The input shaft of a press actuator needs a housing for the roller bearing that takes the belt's pull, 10 kN sideways at up to 525 rpm. Distances run rearward from the rear face of the plate that it is fixed to, which has a 92 mm bore and six M6 threads on a 104 mm circle: the bearing, 75 mm outside and 16 mm wide, lies from −1 to 15, a 55 x 72 x 8 shaft seal from −12.5 to −4.5 and a 45 x 75 x 8 seal from 20.5 to 28.5, while a lock nut turns up to −22 and the pulley's place begins at 32. Belt dust must stay out and grease in with the shaft vertical, the bearing's outer ring and rollers must come off with the housing, and 120 are made a year.

Bearing, seals and plate share one axis, so I turn the part from C45 and grind the bearing seat. A 91.96 mm spigot, 13 mm long, centres it in the plate, and a 118 mm flange, 12 mm thick, takes six counterbored M6 screws.

The bearing sits against a shoulder with a 69 mm bore, and a circlip in a 78 mm groove holds it from behind. Its outer ring is therefore drawn off with the housing. A relief at the shoulder lets the grinding wheel run out. Pressure on the seat is 10,000 N / (75 x 16) = 8 N/mm².

The rear seal has the bearing's outside diameter, so one straight 75 mm bore serves both. The front seal has its own 72 mm seat. The 92 mm boss ends 29 mm behind the plate, 3 mm short of the pulley's place.

CAD program (CadQuery, mm):

```python
"""Support flange. z runs rearward from the spigot's front end, 13 mm in front of the plate's rear face."""

import cadquery as cq

EDGE = 0.5
LEAD_IN = 1.5
SPIGOT_PLAY = 0.04
SEAL_LEAD_D, SEAL_LEAD_L = 0.6, 1  # the cone at the mouth of a seal's seat
CLEARANCE = {3: 3.2, 4: 4.5, 5: 5.5, 6: 6.6, 8: 9, 10: 11, 12: 13.5}
COUNTERBORE = {4: (8, 4.5), 5: (9.5, 5.5), 6: (11, 6.5), 8: (14, 9), 10: (17, 11), 12: (20, 13)}  # diameter, depth
PLATE_BORE = 92
NU_D = 75
NU_W = 16
COLLAR_D = 55
SUPPORT_SEAL = (COLLAR_D, 72, 8)  # DIN 3760, holds the grease when the shaft is vertical with the spigot's end down
SUPPORT_D, SUPPORT_T, SUPPORT_SPIGOT, SUPPORT_L = 118, 12, 13, 42
SUPPORT_BOSS_D, SUPPORT_BORE, SUPPORT_SHOULDER = 92, 69, 12
SUPPORT_CIRCLE, SUPPORT_SCREWS, SUPPORT_SCREW = 104, 6, (6, 16)
SUPPORT_GROOVE_D = 78
SUPPORT_GROOVE_W = 2.65
SUPPORT_GROOVE_Z = SUPPORT_SHOULDER + NU_W
RELIEF_W, RELIEF_DEPTH = 2.5, 0.5  # where the grinding wheel runs out


def profile(*points):
    """Half the section of a turned piece, from (diameter, z) pairs."""
    return cq.Workplane("XZ").polyline([(d / 2, z) for d, z in points]).close()


spigot, seat, back = PLATE_BORE - SPIGOT_PLAY, NU_D, SUPPORT_SPIGOT + SUPPORT_T
seal_d, seal_z = SUPPORT_SEAL[1], SUPPORT_SEAL[2] + EDGE
flange = profile(
    (seal_d, SEAL_LEAD_L), (seal_d + SEAL_LEAD_D, 0), (spigot - 2 * EDGE, 0), (spigot, LEAD_IN), (spigot, SUPPORT_SPIGOT),
    (SUPPORT_D - 2 * EDGE, SUPPORT_SPIGOT), (SUPPORT_D, SUPPORT_SPIGOT + EDGE), (SUPPORT_D, back - EDGE), (SUPPORT_D - 2 * EDGE, back),
    (SUPPORT_BOSS_D, back), (SUPPORT_BOSS_D, SUPPORT_L - EDGE), (SUPPORT_BOSS_D - 2 * EDGE, SUPPORT_L),
    (seat + 2 * EDGE, SUPPORT_L), (seat, SUPPORT_L - SEAL_LEAD_L), (seat, SUPPORT_SHOULDER),
    (SUPPORT_BORE, SUPPORT_SHOULDER), (SUPPORT_BORE, seal_z), (seal_d, seal_z),
).revolve(360, (0, 0, 0), (0, 1, 0))

relief = cq.Workplane("XY", origin=(0, 0, SUPPORT_SHOULDER)).circle(seat / 2 + RELIEF_DEPTH).extrude(RELIEF_W)
groove = cq.Workplane("XY", origin=(0, 0, SUPPORT_GROOVE_Z)).circle(SUPPORT_GROOVE_D / 2).extrude(SUPPORT_GROOVE_W)
flange = flange.cut(relief).cut(groove)

hole_d, (bore_d, bore_depth) = CLEARANCE[SUPPORT_SCREW[0]], COUNTERBORE[SUPPORT_SCREW[0]]
result = (
    flange.copyWorkplane(cq.Workplane("XY", origin=(0, 0, back)))
    .polarArray(SUPPORT_CIRCLE / 2, 0, 360, SUPPORT_SCREWS)
    .cboreHole(hole_d, bore_d, bore_depth)
)
```
